Back cover for the camera at a robot's wrist; 300 a year. X is across, Y is measured from the tool axis, and the camera lies at negative Y. Z runs along that axis toward the tool, from the middle of the last joint's band.

The front half of the camera housing ends at Z = 55. Its outline is 91 wide, arched from Y = -68 at the sides to -74.7 in the middle; its inner corners lie at Y = -50, and from there it slopes in to the wrist. It has M2.5 threads, 4.9 mm deep, at X = 17 and -17, Y = -41. The wrist is a cylinder of radius 37.5, with a 5 mm cable hole at X = 0, Z = 49.

A sealed processor, 72 x 14 x 4 mm, is bonded in at Y = -55.5 and gives off up to 3 W. Nothing thicker than 2.5 mm may get in. The arm gets knocked against rigs and splashed.

Three watts in a closed box want a metal wall, and knocks do too. I mill the cover from 6061 and paint it; 300 a year wouldn't pay for a casting die.

It is a tray 12.5 mm deep that follows the front half's outline, with 2 mm side walls and a 2.5 mm floor. The processor is bonded to the floor and spreads its heat into it. The edge that fits the wrist is cut to radius 37.6, for 0.1 mm of air.

Seven slots on each side of the middle let warm air out along the arched edge. They are 2.2 mm wide, so a 2.5 mm rod stays out. Spray can still enter, which the sealed processor stands; the rest is to be tested.

Solid metal stays round the two joining screws, though only 0.6 mm of it parts the bores for their heads from the hollow. Their heads sink 6.5 mm from the back, which leaves 6 mm under the head and suits an M2.5 x 10. A notch 6 mm wide lets the cable across from the wrist. The back's outer edges are rounded by 5 mm, which thins the metal there to 1.1 mm.

The part in build123d (millimetres):

```python
"""Camera pod. The vented back of the camera pod."""

import math
from types import SimpleNamespace as Sizes
from build123d import *

FLANGE = 61.5  # middle of the last joint's band to the tool face
TOOL_R = 37.5
TOOL_LIP = 3
POD = Sizes(half=45.5, crown=-74.7, brow=-68, chin=-50, neck=20, corner=9, back=42.5, seam=55, front=FLANGE + TOOL_LIP, edge=5, wall=2)
POD_JOIN = ((-17, -41), (17, -41))
POD_WAY = (5, 49)  # the camera cable's hole: diameter, height
VENTS = Sizes(count=7, first=6.4, pitch=4.6, wide=2.2, long=14, deep=7, slant=15)
POD_FLOOR = POD.back + POD.wall + 0.5
PITCH = {2: 0.4, 2.5: 0.45, 3: 0.5, 4: 0.7, 5: 0.8, 6: 1.0}
CLEARANCE = {2: 2.4, 2.5: 2.9, 3: 3.4, 4: 4.5, 5: 5.5}
DOWN = (Align.CENTER, Align.CENTER, Align.MAX)
FLIP = Rot(180, 0, 0)


def profile(*corners):
    """Half section of a turned piece: corners (radius, z), or (radius, z, chamfer)."""
    points = []
    for before, corner, after in zip(corners[-1:] + corners[:-1], corners, corners[1:] + corners[:1]):
        at = Vector(corner[:2])
        points += [at + (Vector(other[:2]) - at).normalized() * corner[2] for other in (before, after)] if corner[2:] else [at]
    return Plane.XZ * Face(Wire.make_polygon(points))


def holes(places, d, depth, **more):
    """A pattern of holes. more: through, tap (depth of thread), ream, sink (diameter), bore (diameter, depth)."""
    return Sizes(**{"places": places, "d": d, "depth": depth, "through": False, "tap": 0, "ream": False, "sink": 0, "bore": None, **more})


def clear(places, d, wall, **head):
    return holes(places, CLEARANCE[d], wall, through=True, **head)


def drills(*patterns):
    """What the drills take away, as one solid a hole."""
    tools = []
    for h in patterns:
        r = (h.d - PITCH[h.d] if h.tap and not h.through else h.d) / 2
        mouth = [(h.sink / 2 + 0.1, 0.1), (h.d / 2, (h.d - h.sink) / 2)] if h.sink else [(h.d / 2, 0.1)]
        if h.bore:
            mouth = [(h.bore[0] / 2, 0.1), (h.bore[0] / 2, -h.bore[1]), (h.d / 2, -h.bore[1])]
        thread = [(h.d / 2, -h.tap), (r, -h.tap)] if r < h.d / 2 else []
        point = 0 if h.through else r * math.tan(math.radians(31))
        tool = Solid.revolve(profile((0, 0.1), *mouth, *thread, (r, -h.depth), (0, -h.depth - point)), 360, Axis.Z)
        tools += [place * tool for place in h.places]
    return tools


def pod_plan(inset=0.0):
    """The pod's outline, running on into the wrist."""
    half, brow = POD.half - inset, POD.brow + inset
    slope = math.atan2(-POD.chin - 30, POD.half - POD.neck)
    chin = POD.chin - inset / math.cos(slope) + inset * math.tan(slope)
    root = (12, chin + (half - 12) * math.tan(slope))
    with BuildSketch(mode=Mode.PRIVATE) as plan:
        with BuildLine():
            ThreePointArc((half, brow), (0, POD.crown + inset), (-half, brow))
            Polyline((half, brow), (half, chin), root, (-root[0], root[1]), (-half, chin), (-half, brow))
        make_face()
        fillet(plan.vertices().group_by(Axis.Y)[0], POD.corner - inset)
        fillet(plan.vertices().filter_by(lambda v: abs(v.Y - chin) < 0.01), POD.corner - inset)
    return plan.sketch


def pod_room(inset):
    with BuildSketch(mode=Mode.PRIVATE) as room:
        add(pod_plan(inset))
        Circle(TOOL_R + POD.wall, mode=Mode.SUBTRACT)
        with Locations(*((x * 1.3, y + 6) for x, y in POD_JOIN)):
            Circle(11, mode=Mode.SUBTRACT)
        fillet(room.vertices().filter_by(lambda v: v.Y > POD.chin + 1 and abs(v.X) < POD.half - POD.corner), 2.1)
    return room.sketch


def pod_holes():
    return [clear([Pos(*p, POD.back) * FLIP for p in POD_JOIN], 2.5, POD.seam - POD.back, bore=(5, 6.5))]


def vent_slots():
    """They lie along both halves of the crown, parallel on each, with their outer ends leaning away from the middle."""
    across = [VENTS.first + k * VENTS.pitch for k in range(VENTS.count)]
    return [Pos(i * x, POD.crown + 3 + (POD.brow - POD.crown) * (x / POD.half) ** 2) * Rot(0, 0, 90 + i * VENTS.slant) for i in (1, -1) for x in across]


with BuildPart() as pod:
    extrude(Plane.XY.offset(POD.back) * pod_plan(), POD.seam - POD.back)
    fillet(pod.edges().group_by(Axis.Z)[0].filter_by(lambda e: e.center().Y < POD.chin + 12), POD.edge)
    Cylinder(TOOL_R + 0.1, 2 * POD.front, mode=Mode.SUBTRACT)
    extrude(Plane.XY.offset(POD.seam) * pod_room(POD.wall), POD_FLOOR - POD.seam, mode=Mode.SUBTRACT)
    with BuildSketch(Plane.XY.offset(POD.back)):
        with Locations(*vent_slots()):
            SlotOverall(VENTS.long, VENTS.wide)
    extrude(amount=VENTS.deep, mode=Mode.SUBTRACT)
    with Locations((0, -TOOL_R, POD.seam)):  # way for the camera cable
        Box(POD_WAY[0] + 1, 10, POD.seam - POD_WAY[1] + 2, align=DOWN, mode=Mode.SUBTRACT)
    add(drills(*pod_holes()), mode=Mode.SUBTRACT)

result = pod.part
```
